- Holds the fixed jaw of a robot's tray gripper below its frame.
- Datum: the tool flange's face, heights downward negative.
- Frame: a cross tube, 50 x 50 x 3 mm and 220 mm long, from z = -40 to 10, its outer corners rounded to a radius of 6 mm. The post stands on its outer face.
- Jaw: a steel angle, 465 mm long, whose upright leg (z = -170 to -130) has its back in the same plane.
- The jaw's pad presses on the tray at z = -154.5. Clamping pushes the post outward with 2,720 N, and in full swing a 140 kg tray and the 16 kg moving jaw add 2,650 N.
- The surface under the tray lies at z = -176 and must not be touched.
- Both joints are permanent. 600 a year.

This is a short cantilever, and a plain plate suits it: plasma-cut mild steel, welded to tube and jaw, which are the same steel.

The weakest section is at the tube's lower edge, 114.5 mm above the pad's middle. There 5,370 N makes 615 N m. A plate 140 mm wide and 19.05 mm thick bends with 73 MPa in full swing, and with 37 MPa from clamping alone. The welds bear less than the plate in repeated loading, so their life in full swing is to be tested.

It runs from z = -160 to 6. The lower end stays 10 mm above the jaw's edge and 16 mm above whatever the tray stands on, yet overlaps the jaw by 30 mm. The upper end stops 4 mm below the tube's top. The tube's flat face ends 2 mm lower still, at z = 4, so the weld runs from the post's end onto the rounded corner and closes a gap of 0.3 mm. The 140 mm width spreads the load along the tube's thin wall.

The part in FreeCAD (millimetres):

```python
"""Fixed post, drawn flat: y is the height from the tool flange's face, and z runs outward from the tube's outer face."""

import FreeCAD as App
import Part
from FreeCAD import Vector

RAIL_TOP = 10

POST_WIDTH, POST_T = 140, 19.05
JAW_BOTTOM = -170
top = RAIL_TOP - 4
bottom = JAW_BOTTOM + 10

post = Part.makeBox(POST_WIDTH, top - bottom, POST_T, Vector(-POST_WIDTH / 2, bottom, 0))
corners = [e for e in post.Edges if abs(e.CenterOfMass.z - POST_T / 2) < 0.01]
result = post.makeFillet(6, corners)
Part.show(result)
```
